Four of these hold a storage bench 80 mm off the floor, and the buyer fits them by hand without tools. Each goes up into an M8 x 1.25 nut fixed in the bench: its thread begins 14 mm above the bench's underside and ends at 26 mm, and a floor panel closes the space at 26.5 mm. At least 8 mm of thread must engage. The nut's axis is 50 mm from the nearest side of the bench, which the part may not pass. One sitter can put 900 N on a single foot, and the bench gets dragged over hard floors and wet-mopped round. We need 80,000 a year.

At 80,000 a year a mould pays, and polypropylene stands wet floors without a finish. The foot is moulded round an M8 x 30 hexagon bolt, whose buried head can't spin when the foot is turned in by hand. The bolt projects 25 mm: about 11 mm of thread engages and the tip stays below the floor panel. The body tapers from 78 mm near the top, for a wide seat, to 46 mm at the floor. Solid, it would cool slowly and sink, so it is a cup with walls about 3 mm thick, six ribs and a hub; the pockets open upward, where the bench hides them. The ribs are 1.2 mm thick at the top and thicken downward for draft. The sole bears on a ring of about 740 mm², so 900 N gives 1.2 MPa. Its outer edge is rounded 5 mm for dragging.

The model, in FreeCAD:

```python
"""Foot. A tapered cup with six ribs, and a tube inside it that is moulded round the stud's head. Rim, ribs and hub seat together against the bench's underside, at z = FOOT_H; z = 0 is the floor."""

import math
import FreeCAD as App
import Part
from FreeCAD import Vector

FOOT_H, FOOT_TOP, FOOT_SOLE, SOLE_R = 80, 78, 46, 5
FOOT_WALL, RIB, RIBS, DRAFT, ROOT_R = 3, 1.2, 6, 0.5, 0.8
HUB_D, CORE_D, WIDEST_Z = 21, 22, FOOT_H - 3
STUD_D = 8
STUD_L = 30
STUD_Z = FOOT_H - 5
STUD_AF = 13
STUD_HEAD = 5.3

ORIGIN, Z_AXIS = Vector(0, 0, 0), Vector(0, 0, 1)


def polygon_face(points):
    return Part.Face(Part.makePolygon(points + points[:1]))


def circular_edges(shape, radius):
    return [
        e for e in shape.Edges
        if isinstance(e.Curve, Part.Circle) and abs(e.Curve.Radius - radius) < 1e-4
    ]


def make_foot_stud():
    corner_r = STUD_AF / 2 / math.cos(math.pi / 6)
    corners = [
        Vector(corner_r * math.cos(i * math.pi / 3), corner_r * math.sin(i * math.pi / 3), STUD_Z)
        for i in range(6)
    ]
    head = polygon_face(corners).extrude(Vector(0, 0, -STUD_HEAD))
    return head.fuse(Part.makeCylinder(STUD_D / 2, STUD_L, Vector(0, 0, STUD_Z)))


rim, taper, core_top = FOOT_TOP / 2, (FOOT_TOP - FOOT_SOLE) / 2 / WIDEST_Z, STUD_Z - STUD_HEAD - FOOT_WALL
rib_foot = RIB / 2 + FOOT_H * math.tan(math.radians(DRAFT))
rib = polygon_face([
    Vector(0, -rib_foot, 0),
    Vector(0, rib_foot, 0),
    Vector(0, RIB / 2, FOOT_H),
    Vector(0, -RIB / 2, FOOT_H),
]).extrude(Vector(rim, 0, 0))

pocket = polygon_face([
    Vector(CORE_D / 2 + FOOT_WALL, 0, FOOT_WALL),
    Vector(FOOT_SOLE / 2 - FOOT_WALL + taper * FOOT_WALL, 0, FOOT_WALL),
    Vector(rim - FOOT_WALL, 0, FOOT_H),
    Vector(HUB_D / 2, 0, FOOT_H),
]).revolve(ORIGIN, Z_AXIS, 360 / RIBS)
pocket = pocket.cut(rib)
pocket = pocket.cut(rib.rotated(ORIGIN, Z_AXIS, 360 / RIBS)).Solids[0]
pocket = pocket.makeFillet(ROOT_R, [e for e in pocket.Edges if e.BoundBox.ZMin < FOOT_H - 1])

foot = polygon_face([
    Vector(CORE_D / 2, 0, 0),
    Vector(FOOT_SOLE / 2, 0, 0),
    Vector(rim, 0, WIDEST_Z),
    Vector(rim - 0.5, 0, FOOT_H),
    Vector(0, 0, FOOT_H),
    Vector(0, 0, core_top),
    Vector(HUB_D / 2 - FOOT_WALL, 0, core_top),
]).revolve(ORIGIN, Z_AXIS, 360)
foot = foot.makeFillet(2 * ROOT_R, circular_edges(foot, HUB_D / 2 - FOOT_WALL))
foot = foot.makeFillet(SOLE_R, circular_edges(foot, FOOT_SOLE / 2))
for i in range(RIBS):
    foot = foot.cut(pocket.rotated(ORIGIN, Z_AXIS, i * 360 / RIBS))
foot = foot.cut(make_foot_stud())

result = foot
Part.show(result)
```
